Here is a small one: the end piece that keeps a robot's rear wheel on its fixed axle. 400 a year, two for each robot.

Measure outward in mm from the axle's end face, which is 9 across with a 3.4 hole. An M3 button-head screw (head 5.7 across, 1.65 high) comes through from outside and pulls this piece against the axle with about 250 N. The wheel's bearing ends at −0.2. Its inner ring, 12.9 across, stands still; its outer ring, from 16.6, turns, and so does the wheel, whose recess is 19.2 across and whose face is at 2.4. Nothing may stand out past 10.

When the robot falls on its side it lands here, and the screw must still turn afterwards. The piece must not clamp the bearing.

The cap rests on the axle's end and overlaps the bearing's inner ring, with a back 12.4 across. The 0.2 gap to the bearing stays open, so the screw's pull goes into the axle and not through the balls. From there the cap flares to 13.5, well clear of the turning recess.

It is 5.6 long and stands 3.2 out of the wheel. The screw's head sits on a floor 1.6 thick in a 6 mm pocket, 2.3 below the rim, so in a fall the floor meets plastic before it meets the head's socket.

Under the head, 250 N on a ring of 5.7 by 3.2 is 14 MPa, which solid PETG should bear; creep in a hot van needs a test. It prints on its back, so the screw's seat is a clean top face.

CAD program (FreeCAD, mm):

```python
"""Idler cap. It stands out of the wheel, on the axle's end, and keeps the outer bearing on."""

import FreeCAD as App
import Part
from FreeCAD import Vector

head_hole_d = 6
inner_shoulder_d = 12.4
bearing_w = 5
end_float = 0.2  # along the axis, so that no screw loads the balls
idler_x, idler_w, bearing_sink = 44.7, 20.2, 2.6
outer_bearing_x = idler_x + idler_w - bearing_sink - bearing_w
cap_x, axle_end_x, axle_head_d, cap_floor = outer_bearing_x + bearing_w + end_float, 68.1, 13.5, 1.6


def turned(*profile):
    """A body of revolution about z, from (diameter, z) corners."""
    points = [Vector(d / 2, 0, z) for d, z in profile]
    wire = Part.makePolygon(points + points[:1])
    return Part.Face(wire).revolve(Vector(0, 0, 0), Vector(0, 0, 1), 360)


face = axle_end_x - cap_x
cap = turned((3.2, 0), (inner_shoulder_d, 0), (axle_head_d, 0.6), (axle_head_d, face - 0.3), (axle_head_d - 0.6, face), (head_hole_d, face),
             (head_hole_d, cap_floor), (3.2, cap_floor))

result = cap
Part.show(result)
```
